A small water pump has six check valves, and each needs a seat that can be replaced: 36,000 a year. A valve's seat, disc, spring and cage must come out of the head as one unit.

Measured from the shoulder in the head on which the seat rests:
- Below: a bore of 17 mm, 8.5 mm deep, with a 0.6 mm chamfer at its mouth, then an 11 mm water passage. An O-ring of 14 × 1.8 mm with a 1.2 mm backup ring seals in the 17 mm bore.
- Above: a bore of 22.5 mm. The disc, flat and 14.4 mm across, closes 5 mm up.
- The plastic cage stands 2 mm up. Two barbs inside its foot measure 14.5 mm across their tips, and their square backs are 1.4 mm above the foot.

A closed valve holds 155 bar, which presses the seat down with 15.5 MPa × 227 mm² = 3.5 kN. The disc lands 950 times a minute, in water at up to 71 °C.

The seat takes hammering and rust together, so it is 304 stainless, turned from bar, with its sealing face ground flat.

A flange 21 mm across and 2 mm thick rests on the shoulder. Outside the chamfer's edge, 86 mm² bears the 3.5 kN, at 41 MPa. Below it the body fits the 17 mm bore with 0.05 mm of play, and a 4 mm wide groove holds O-ring and backup ring. It ends 0.5 mm above the bore's floor, so only the flange seats.

The 11 mm passage runs straight through. The disc closes on the face around it, a land 1.7 mm wide that sees 2.5 kN / 68 mm² = 37 MPa.

For the cage I turn a groove right above the flange, 14.2 mm in diameter and 1.5 mm wide. The barbs spring into it over a chamfered nose of 15.2 mm, and their square backs then draw the seat out with the cage.

CAD program (FreeCAD, mm):

```python
"""Valve seat."""

import FreeCAD as App
import Part
from FreeCAD import Vector

LEAD_IN = 0.6
RUN = 0.05  # running clearance
FINE = 1.5  # pitch of the thread at the top of the valve's bore
PLUG_THREAD = 24
GLAND_DEPTH = 3.3
VALVE_BORE = [(PLUG_THREAD + 1, GLAND_DEPTH), (PLUG_THREAD, 12.5), (PLUG_THREAD - FINE, 27.5), (17, 36)]  # diameter, depth
PASSAGE = 11
SEAT_FLANGE, SEAT_FLANGE_T, SEAT_NOSE, SEAT_TOP, SEAT_L, SEAT_GROOVE = 21, 2, 15.2, 5, 8, (14, 2, 6)
CATCH_D = 14.2
CATCH_W = 1.5
BARB = 0.35


def make_valve_seat():
    """Stands on its flange."""
    r, (groove, g0, g1), nose, bead = (VALVE_BORE[3][0] - RUN) / 2, SEAT_GROOVE, SEAT_NOSE / 2, SEAT_FLANGE_T + CATCH_W
    profile = [
        (PASSAGE / 2, -SEAT_L),
        (r - 0.4, -SEAT_L),
        (r, 0.4 - SEAT_L),
        (r, -g1),
        (groove / 2, -g1),
        (groove / 2, -g0),
        (r, -g0),
        (r, 0),
        (SEAT_FLANGE / 2, 0),
        (SEAT_FLANGE / 2, SEAT_FLANGE_T),
        (CATCH_D / 2, SEAT_FLANGE_T),
        (CATCH_D / 2, bead),
        (nose, bead),
        (nose, SEAT_TOP - LEAD_IN),
        (nose - BARB, SEAT_TOP),
        (PASSAGE / 2, SEAT_TOP),
    ]
    points = [Vector(x, 0, z) for x, z in profile]
    face = Part.Face(Part.makePolygon(points + points[:1]))
    return face.revolve(Vector(0, 0, 0), Vector(0, 0, 1), 360)


result = make_valve_seat()
Part.show(result)
```
